Needed: the car-side half of a right-hand mecanum wheel, 48 mm in diameter, for a classroom robot. 2,000 a year. Datum: the wheel's centre, z toward the car.

- Eight rollers, 45 degrees apart, have their middles at radius 19.3, z = 0. They lean 45 degrees to the axle, near ends counter-clockwise seen from the car. Each is 9.4 mm thick in the middle and 21.5 mm long, with 0.25 mm of play at each end.
- Their 1.5 mm pins go in last, through this half, and must stay put. The tail ends 14.3 mm from the roller's middle; its last 3 mm is knurled, 1.75 mm over the crests.
- The outer half meets this one at z = 0. It has eight 1.75 mm pilot holes at radius 9.3, each at the angle of a roller's middle, for 2.2 mm tapping screws, and an 11 mm nave that reaches z = 7.25.
- A roller pushes 3.3 N across and 3 N along its pin.
- Only rollers may touch the floor.

The pins must pass through this half and then be gripped, which calls for a closed eye at 45 degrees to the mould's draw. I form it from two troughs, one from the core and one from the cavity. They meet 13 mm from the roller's middle on a face leaning 3 degrees, so ABS can be moulded with a straight pull and no slides. The eye is 1.57 mm: the 1.5 mm pin slides through and the knurl bites.

Each eye runs through a wedge whose seat stands square to the pin and takes the roller's thrust. The lobed rim stays within 23.3 mm radius, clear of the floor, and the drum clears the rollers by 0.7 mm.

An 11.3 mm bore centres on the nave. Four bosses have 2.4 mm screw holes, with shallow wells for the heads. Two 1.6 mm pegs, 2 mm long, enter free pilot holes and set the angle before the screws go in.

CAD program (CadQuery, mm):

```python
"""Inner hub RH."""

import math
import cadquery as cq

SIDES = (-1, 1)
TAPPING_CLEAR = 2.4  # for 2.2 mm tapping screws
DRAFT = 1
WHEEL_R = 24
WHEEL_W = 24.5
ROLLERS = 8
ROLLER_TILT = 45
ROLLER_R = 4.7
ROLLER_ORBIT = WHEEL_R - ROLLER_R
CORE_L = 21.5
PIN_L = 27.5
EYE_D, EYE_SPLIT, SHUT_DRAFT = 1.57, 13, 3  # grips the knurl in the inner hub; where along the pin core and cavity meet
ROLLER_PLAY = 0.25
HUB_WALL = 1.8
FACE_Z = WHEEL_W / 2
BACK_Z = FACE_Z - HUB_WALL
STEP = 360 / ROLLERS
LOBE = [(21, -7), (22.4, 7), (23.3, 23), (23.1, 30)]  # radius and angle from a roller's middle
NOTCH_AT, NOTCH_HALF, NOTCH_FROM, NOTCH_TO, NOTCH_DEPTH = 35, 14, 16.5, 23, 5
WEDGE_ROOT, WEDGE_KEEL, WEDGE_DROP = 10, 22.5, 7.5  # pin seats behind the notches
WEDGE_REACH, WEDGE_SPREAD = 33, 57
DISH_R, DISH_FLOOR_R, DISH_DEPTH = 15, 12.5, 5
FLOOR_Z = FACE_Z - DISH_DEPTH
UNDER_Z = FLOOR_Z - HUB_WALL
DRUM_R, DRUM_WAIST_R, DRUM_TOP_R, DRUM_BORE_R = 13.9, 14.1, 16.3, 12.6  # 0.7 clear of the treads
BOSS_ORBIT, BOSS_D = 9.3, 4.6
HEAD_WELL_D, HEAD_WELL = 4.6, 0.6  # seats of the hub screws
NAVE_D, NAVE_PLAY = 11, 0.3
PEG_D, PEG_L, PEG_POST_D = 1.6, 2, 3
LEAD_IN = 0.3
PIN_TAPER = 0.07  # draft of the cored screw holes, on the radius


def polar(radius, angle):
    return radius * math.cos(math.radians(angle)), radius * math.sin(math.radians(angle))


SEAT = CORE_L / 2 + ROLLER_PLAY  # from a roller's middle to the seat that takes its thrust
PIN_PLANE = cq.Plane((ROLLER_ORBIT, 0, 0), (1, 0, 0), (0, *polar(1, ROLLER_TILT)))  # z along a pin, y away from the hub's face


def ring(shape, count=ROLLERS, start=0):
    """Copies of a shape, evenly turned about the hub's axis."""
    turns = [cq.Location((0, 0, 0), (0, 0, 1), start + k * 360 / count) for k in range(count)]
    return cq.Workplane("XY").newObject([shape.moved(turn) for turn in turns])


def tetrahedron(corners):
    sides = [corners[:i] + corners[i + 1:] for i in range(4)]
    faces = [cq.Face.makeFromWires(cq.Wire.makePolygon(side, close=True)) for side in sides]
    return cq.Solid.makeSolid(cq.Shell.makeShell(faces))


def seat_y(z):
    """The seat stands square to its pin."""
    return SEAT * math.sqrt(2) - z


def seat_wedge():
    keel = BACK_Z - WEDGE_DROP
    return tetrahedron([cq.Vector(WEDGE_ROOT, seat_y(BACK_Z), BACK_Z), cq.Vector(WEDGE_REACH, seat_y(BACK_Z), BACK_Z),
                        cq.Vector(*polar(WEDGE_REACH, WEDGE_SPREAD), BACK_Z), cq.Vector(WEDGE_KEEL, seat_y(keel), keel)])


def face_notch():
    tip = cq.Vector(*polar(NOTCH_FROM, NOTCH_AT), FACE_Z)
    mouth = [cq.Vector(*polar(NOTCH_TO, NOTCH_AT + k * NOTCH_HALF), FACE_Z - (0 if k else NOTCH_DEPTH)) for k in (-1, 0, 1)]
    return tetrahedron([tip, *[tip + (corner - tip) * 1.4 for corner in mouth]])


def eye_half(way):
    """Two troughs meet in a closed eye through the inner hub, so it needs no slide: the core's (way 1) runs in from the seat, the cavity's (way -1) out to the rim."""
    r = EYE_D / 2
    shut = cq.Plane(PIN_PLANE.toWorldCoords((0, 0, EYE_SPLIT)), (1, 0, 0), (0, *polar(-way, SHUT_DRAFT)))
    kept = cq.Workplane(shut).rect(2 * PIN_L, 2 * PIN_L).extrude(PIN_L)
    return (
        cq.Workplane(PIN_PLANE)
        .workplane(offset=SEAT - 1)
        .moveTo(r, 0)
        .lineTo(r, way * 2 * EYE_D)
        .lineTo(-r, way * 2 * EYE_D)
        .lineTo(-r, 0)
        .threePointArc((0, -way * r), (r, 0))
        .close()
        .extrude(PIN_L / 3)
        .intersect(kept)
        .val()
    )


def lobed_outline(z, size=1):
    outline = cq.Workplane("XY", origin=(0, 0, z)).moveTo(*polar(size * LOBE[0][0], LOBE[0][1]))
    for k in range(ROLLERS):
        b, c, d = [polar(size * r, angle + k * STEP) for r, angle in LOBE[1:]]
        outline = outline.threePointArc(b, c)
        outline = outline.threePointArc(d, polar(size * LOBE[0][0], LOBE[0][1] + (k + 1) * STEP))
    return outline.close().val()


def hub_shell():
    """What both halves of a right-hand wheel share: notched face, roller seats, dish and drum."""
    body = cq.Solid.makeLoft([lobed_outline(2), lobed_outline(FACE_Z, 0.99)], True)
    drum = (
        cq.Workplane("XZ")
        .polyline([(DRUM_BORE_R, 0), (DRUM_R, 0), (DRUM_WAIST_R, UNDER_Z), (DRUM_TOP_R, BACK_Z), (0, BACK_Z), (0, UNDER_Z),
                   (DRUM_BORE_R - 0.1, UNDER_Z)])
        .close()
        .revolve(360, (0, 0, 0), (0, 1, 0))
    )
    dish = cq.Solid.makeCone(DISH_FLOOR_R, DISH_R, DISH_DEPTH, cq.Vector(0, 0, FLOOR_Z))
    return (
        cq.Workplane("XY", origin=(0, 0, BACK_Z))
        .circle(WEDGE_REACH + 2)
        .extrude(HUB_WALL)
        .union(ring(seat_wedge()))
        .intersect(cq.Workplane(obj=body))
        .union(drum)
        .cut(cq.Workplane(obj=dish))
        .cut(ring(face_notch()))
    )


def post(diameter):
    """A drafted post under the dish's floor."""
    foot_r = diameter / 2 - UNDER_Z * math.tan(math.radians(DRAFT))
    return cq.Solid.makeCone(foot_r, diameter / 2, UNDER_Z, cq.Vector(BOSS_ORBIT, 0, 0))


hub = hub_shell()
for way in SIDES:
    hub = hub.cut(ring(eye_half(way)))

peg = (
    cq.Workplane("XY", origin=(BOSS_ORBIT, 0, 0))
    .circle(PEG_D / 2)
    .extrude(-PEG_L)
    .faces("<Z")
    .edges()
    .chamfer(LEAD_IN)
    .val()
)
hub = hub.union(ring(post(BOSS_D), 4)).union(ring(post(PEG_POST_D), 2, STEP)).union(ring(peg, 2, STEP))

screw_core = cq.Solid.makeCone(TAPPING_CLEAR / 2 + PIN_TAPER, TAPPING_CLEAR / 2, FLOOR_Z - 1, cq.Vector(BOSS_ORBIT, 0, 0))
hub = (
    hub.cut(ring(screw_core, 4))
    .copyWorkplane(cq.Workplane("XY", origin=(0, 0, FLOOR_Z)))
    .polarArray(BOSS_ORBIT, 0, 360, 4)
    .cboreHole(TAPPING_CLEAR, HEAD_WELL_D, HEAD_WELL)
    .pushPoints([(0, 0)])
    .hole(NAVE_D + NAVE_PLAY)
)

result = hub
```
